Two of these guide each sprung caster of a driverless pallet truck up and down, inside coil springs. With four to a truck, we need 1,200 a year.

- Datum: z = 0 on top of the 12 mm caster plate, where the rod stands. An M10 × 25 screw comes up through that plate.
- The rod slides in two bushes, 18 mm bore and 18 mm long, from z = 20.5 to 38.5 and from 131 to 149.
- The guide that holds them ends at z = 20. The caster may rise 8 mm and must then stop against that end.
- The spring round the rod has a 32 mm bore. It is preloaded by 18 mm and pushes with 0.74 kN at rest.
- An M10 × 35 screw with a 5 mm washer holds the top, level with a deck at z = 150. It must also pull the spring down to its preload.
- A hump in the floor bends the rod with up to 90 N m at the guide's mouth.

Bending at the guide's mouth sets the strength. At full travel the mouth meets the rod's shoulder, where the lower thread hollows the section: 90,000 N mm / 503 mm³ is about 180 MPa. C45 bar carries that as a single blow, but not hump after hump. A sharp corner between stem and foot would roughly triple the stress there to 540 MPa, and C45 stands only about 300 MPa in repeated bending. So that corner has a 0.5 mm radius, which ends where the lower bush begins at full travel, and the bar is 42CrMo4, bought quenched and tempered: 2.4 × 180 MPa is about 430 MPa, against some 500 MPa. One lathe job on the tailstock makes the whole part.

The stem is 17.85 mm, so it still slides once the bushes have been pressed in and have closed slightly. The foot is 28 mm across and 12 mm high. It fits inside the spring and meets the guide after exactly 8 mm.

The top thread is 33 mm deep. The screw reaches 30 mm into it, so with the spring still free it already holds by 12 mm and can draw up the 18 mm of preload without a press. The lower thread, 18 mm deep, takes the 13 mm of screw that passes the plate.

The part in build123d (millimetres):

```python
"""Caster rod, of quenched and tempered 42CrMo4. Its shoulder meets the guide at full spring travel. The long screw in its top draws it up against the spring."""

import math
from build123d import *

DECK_Z, DECK_T = 240, 15  # the drive deck is screwed up under the two welded caster decks
DECK_TOP = DECK_Z + DECK_T
CASTER_DECK_TOP = DECK_TOP + DECK_T
CASTER_H = 105
CASTER_PLATE_T = 12
CASTER_LIFT = 8
ROD_D = 18
GUIDE_D = 28
GUIDE_DROP = 115
ROOT_R = 0.5  # between stem and foot; it ends where the lower bush begins at full travel
CASTER_SHIM_T, ROD_THREAD, ROD_PLAY = 3, 33, 0.15  # about half of the play is left once bushes and guides are pressed in
CASTER_PLATE_Z = CASTER_H + CASTER_SHIM_T
SPRING_Z = CASTER_PLATE_Z + CASTER_PLATE_T
X, Y, Z = Vector(1, 0, 0), Vector(0, 1, 0), Vector(0, 0, 1)
CUT = Mode.SUBTRACT
PITCH = {3: 0.5, 4: 0.7, 5: 0.8, 6: 1, 8: 1.25, 10: 1.5, 12: 1.75, 16: 2}
CORE = {3: 2.5, 4: 3.3, 5: 4.2, 6: 5, 8: 6.8, 10: 8.5, 12: 10.2, 16: 14}


def tan(angle):
    return math.tan(math.radians(angle))


def facing(at, way, across=None):
    """A place at a point, with its z along way."""
    way = Vector(way)
    return Location(Plane(Vector(at), x_dir=across or (X if abs(way.X) < 1e-6 else Y if abs(way.Y) < 1e-6 else Z), z_dir=way))


def outline(plane, points):
    """A polygon on a plane; a third number rounds that corner."""
    with BuildSketch(plane) as sketch:
        Polygon(*[p[:2] for p in points], align=None)
        for p in points:
            if len(p) > 2:
                fillet(sketch.vertices().sort_by_distance((p[0], p[1], 0))[0], p[2])
    return sketch.sketch


def boss(points, way, d, length, mode=Mode.ADD):
    with Locations(*[facing(p, way) for p in points]):
        Cylinder(d / 2, length, align=(Align.CENTER, Align.CENTER, Align.MIN), mode=mode)


def drill(points, way, d, depth):
    boss(points, way, d, depth, CUT)


def turned(profile, places=(Location(),), mode=Mode.ADD):
    """A profile of (radius, z), revolved about z."""
    with BuildPart() as shape:
        revolve(outline(Plane.XZ, profile), Axis.Z)
    with Locations(*places):
        add(shape.part, mode=mode)


def blind(points, way, d, depth):
    """A drilled hole that ends in the drill's point."""
    turned([(0, 0), (d / 2, 0), (d / 2, depth), (0, depth + d / 2 / tan(59))], [facing(p, way) for p in points], CUT)


def tap(points, way, m, depth):
    """A blind thread, drilled three pitches deeper."""
    blind(points, way, CORE[m], depth + 3 * PITCH[m])
    drill(points, way, m, depth)


top, shoulder, big, r = CASTER_DECK_TOP - SPRING_Z, DECK_TOP - GUIDE_DROP - CASTER_LIFT - SPRING_Z, GUIDE_D / 2, (ROD_D - ROD_PLAY) / 2
with BuildPart() as rod:
    turned([(0, 0), (big - 0.5, 0), (big, 0.5), (big, shoulder), (r, shoulder, ROOT_R), (r, top - 0.5), (r - 0.5, top), (0, top)])
    tap([(0, 0, 0)], Z, 10, 18)
    tap([(0, 0, top)], -Z, 10, ROD_THREAD)

result = rod.part
```
